In the foot casting of a robot arm there is a small service window, and dust must stay out when its cover is on. Measured from the middle of the lower edge of a flat machined pad, 92 wide and 60 high, the window is 56 x 12 mm with round ends, centred 15 mm up. The cover is a flat steel sheet only 2 mm thick, 88 x 50 mm with 4 mm corners, centred 30 mm up. Four M4 screws hold it at ±37 across, 13 and 47 mm up. There is no pressure, only cardboard dust and perhaps a trace of grease. Design the seal between cover and pad. We build 300 machines a year, with one window each.

The window sits low under its cover, while two of the four screws sit high. A narrow ring round the window would hold up only the lower half, and the upper screws would bend the 2 mm cover. The gasket therefore fills the whole cover outline, 88 x 50 mm, and only the window and four 4.5 mm screw holes are cut out. All screws then squeeze rubber of one thickness.

The narrowest land is below the window: its edge is 9 mm up and the gasket begins at 5, which leaves 4 mm. Between the window's end and a lower screw hole there are nearly 7 mm. That is enough against dust.

NBR stands a trace of grease. The sheet is 1 mm thick and is meant to be squeezed to 0.8. It is laser-cut flat, so 300 a year need no mould or punch. The screw holes also locate it during fitting.

The model, in build123d:

```python
"""Base gasket."""

from build123d import *

GASKET = (1, 0.8)  # flat rubber, free and squeezed
CLEAR = {3: 3.4, 4: 4.5, 5: 5.5, 6: 6.6, 8: 9, 10: 11, 12: 13.5}
BASE_PAD = (92, 60, 103)  # width, height, front face
BASE_WINDOW = (56, 12, 15)  # width, height, middle


def corners(u, v, at=(0, 0)):
    return [(at[0] + a * u / 2, at[1] + b * v / 2) for a, b in ((1, 1), (-1, 1), (-1, -1), (1, -1))]


BASE_COVER_SPOTS = corners(BASE_PAD[0] - 18, BASE_PAD[1] - 26, (0, BASE_PAD[1] / 2))
BASE_COVER = (BASE_PAD[0] - 4, BASE_PAD[1] - 10)


def base_cover_flat():
    with BuildSketch() as flat:
        with Locations((0, BASE_PAD[1] / 2)):
            RectangleRounded(*BASE_COVER, 4)
        with Locations(*BASE_COVER_SPOTS):
            Circle(CLEAR[4] / 2, mode=Mode.SUBTRACT)
    return flat.face()


def base_gasket_flat():
    with BuildSketch() as flat:
        add(base_cover_flat())
        with Locations((0, BASE_WINDOW[2])):
            SlotOverall(*BASE_WINDOW[:2], mode=Mode.SUBTRACT)
    return flat.face()


face = base_gasket_flat()
thickness = GASKET[0]

with BuildPart() as part:
    extrude(face, thickness, dir=(0, 0, 1))

result = part.part
```
